- The rocking centre piece of a two-wheel drive unit, with one wheel reducer on each side.
- Datum: middle of the wheel axle.
- Reducers: mating faces 38 mm apart, each with a 44 mm boss 5 mm long and three M5 bolts on a 52.5 mm radius, at 180°, 240° and 300°, anticlockwise from level right, each reducer seen from its own wheel's side.
- It rocks ±2.2° between two hanger legs, on an axis 13 mm above the axle, along the direction of travel. The legs are 184 mm apart; washers and shims take 4 mm a side. The pivots are shoulder screws, 16 x 40 mm with an M12 thread, whose heads bear on the legs' outer side, 107.5 mm from the middle.
- Stops: 12 mm pins, 45 mm above the axle, play in holes in the legs.
- Motors overhead: stay below 46 mm within 65 mm of the middle.
- Floor: 65 mm below.
- Load: 5.8 kN upright, 2.1 kN along the rocking axis.
- 200 a year.

Everything here is seats that must agree with each other, so I mill it from 40 mm aluminium plate, with both faces cut down to 38 mm. At 200 a year a casting would need a pattern and still need all the machining.

A 44 mm bore runs through and centres both reducers on one axis. Their M5 threads are 14.5 mm deep from each face and do not meet in the middle.

Each pivot carries about 2.9 kN of the upright load. The screw's shoulder is not left to hang on its thread: it sits 20.5 mm deep in a bored seat, with 21 mm of M12 thread behind it for the screw's 18 mm, enough for aluminium. With the axis 13 mm up, the thread passes the reducer bolts with 4.5 mm between them.

The body is 176 mm long and tapers below towards the lower bolts. Its top is flat at 32 mm under the motors. Only at the ends do two horns rise to 56 mm, outside the motors, to hold the stop pins. Their holes are reamed slightly small, so the pins sit tight.

The part in CadQuery (millimetres):

```python
"""Cradle. The origin is the middle of the axle: z runs along the axle, x along the direction of travel, and y is up."""

import math
import cadquery as cq

BUSH_FLANGE = 1
CASE_BACK = 19
CASE_BOSS_D = 44
CASE_BOLT_R = 52.5
BOLT_ANGLES = (180, 240, 300)
CRADLE_THREAD = 14.5
CRADLE_TOP = 32
ROCK_PIN_V = 45
ROCK_PIN_D = 12
HORN_TOP, HORN_FROM, HORN_FOOT = 56, 72, 58
SHIM, THRUST_WASHER, ROCK_PLAY = (22, 2.9), (30, 1.5), 0.1  # each leg is shimmed to this play on both faces, so that the cradle ties the legs and both take the traction
ROCK_V = 13
SHOULDER_L = 40
SHOULDER_SEAT = 15.98
ROCK_PIN_DEEP = 14
ROCK_PIN_SEAT = ROCK_PIN_D - 0.03  # reamed under size, so that the pin is tight in the aluminium
YOKE_IN = 92
LEG_WEB = 11
CRADLE_END, OUTER_SHIM_AT = YOKE_IN - BUSH_FLANGE - ROCK_PLAY - SHIM[1], YOKE_IN + LEG_WEB + THRUST_WASHER[1] + ROCK_PLAY
SHOULDER_FLOOR = OUTER_SHIM_AT + SHIM[1] - SHOULDER_L
PITCH = {3: 0.5, 4: 0.7, 5: 0.8, 6: 1, 8: 1.25, 12: 1.75}
SIDES = (-1, 1)


def polar(radius, angle):
    return (radius * math.cos(math.radians(angle)), radius * math.sin(math.radians(angle)))


def slope(angle):
    return math.tan(math.radians(angle))


def tap_drill(size):
    return round(size - PITCH[size], 1)


def turned(v, profile):
    """A hole along x at height v, from its profile (x, radius)."""
    return cq.Workplane("XY").polyline([(x, v + r) for x, r in profile]).close().revolve(360, (0, v, 0), (1, v, 0))


CRADLE_BOLTS = [polar(CASE_BOLT_R, a) for a in BOLT_ANGLES]


def make_cradle():
    half = [(36, -CASE_BOLT_R, 8), (CRADLE_END, -16, 4), (CRADLE_END, HORN_TOP, 2), (HORN_FROM, HORN_TOP, 2), (HORN_FOOT, CRADLE_TOP, 8)]
    corners = half + [(-x, y, r) for x, y, r in half[::-1]]
    cradle = (
        cq.Workplane("XY", origin=(0, 0, -CASE_BACK))
        .polyline([(x, y) for x, y, r in corners])
        .close()
        .extrude(2 * CASE_BACK)
    )
    for x, y, r in corners:
        cradle = cradle.edges(cq.selectors.NearestToPointSelector((x, y, 0))).fillet(r)

    # the bore for the case, with a lead-in chamfer at both ends
    case_bore = cq.Workplane("XY", origin=(0, 0, -CASE_BACK)).circle(CASE_BOSS_D / 2).extrude(2 * CASE_BACK)
    cradle = cradle.cut(case_bore).edges(cq.selectors.RadiusNthSelector(-1)).chamfer(0.5)

    # Blind threads: the tap drill goes three pitches further.
    bolts = (
        cq.Workplane("XY", origin=(0, 0, CASE_BACK))
        .pushPoints(CRADLE_BOLTS)
        .circle(5 / 2)
        .extrude(-CRADLE_THREAD)
    )
    bolt_drills = (
        cq.Workplane("XY", origin=(0, 0, CASE_BACK))
        .pushPoints(CRADLE_BOLTS)
        .circle(tap_drill(5) / 2)
        .extrude(-(CRADLE_THREAD + 3 * PITCH[5]))
    )

    seat, thread_end = SHOULDER_SEAT / 2, SHOULDER_FLOOR - 21
    shoulder = turned(ROCK_V, [
        (CRADLE_END, 0),
        (CRADLE_END, seat + 0.5),
        (CRADLE_END - 0.5, seat),
        (SHOULDER_FLOOR, seat),
        (SHOULDER_FLOOR, 12 / 2),
        (thread_end, 12 / 2),
        (thread_end, tap_drill(12) / 2),
        (thread_end - 3 * PITCH[12], tap_drill(12) / 2),
        (thread_end - 3 * PITCH[12], 0),
    ])

    # Blind dowel holes: the drill, with a 118 degree point, goes a little further than the reamer.
    pin, pin_end = ROCK_PIN_SEAT / 2, CRADLE_END - ROCK_PIN_DEEP
    drill = pin - 0.1
    rock_pin = turned(ROCK_PIN_V, [
        (CRADLE_END, 0),
        (CRADLE_END, pin + 0.3),
        (CRADLE_END - 0.3, pin),
        (pin_end, pin),
        (pin_end, drill),
        (pin_end - 0.6, drill),
        (pin_end - 0.6 - drill / slope(118 / 2), 0),
    ])

    for s in SIDES:
        for hole in (bolts, bolt_drills, shoulder, rock_pin):
            cradle = cradle.cut(hole if s > 0 else hole.rotate((0, 0, 0), (0, 1, 0), 180))
    return cradle


result = make_cradle()
```
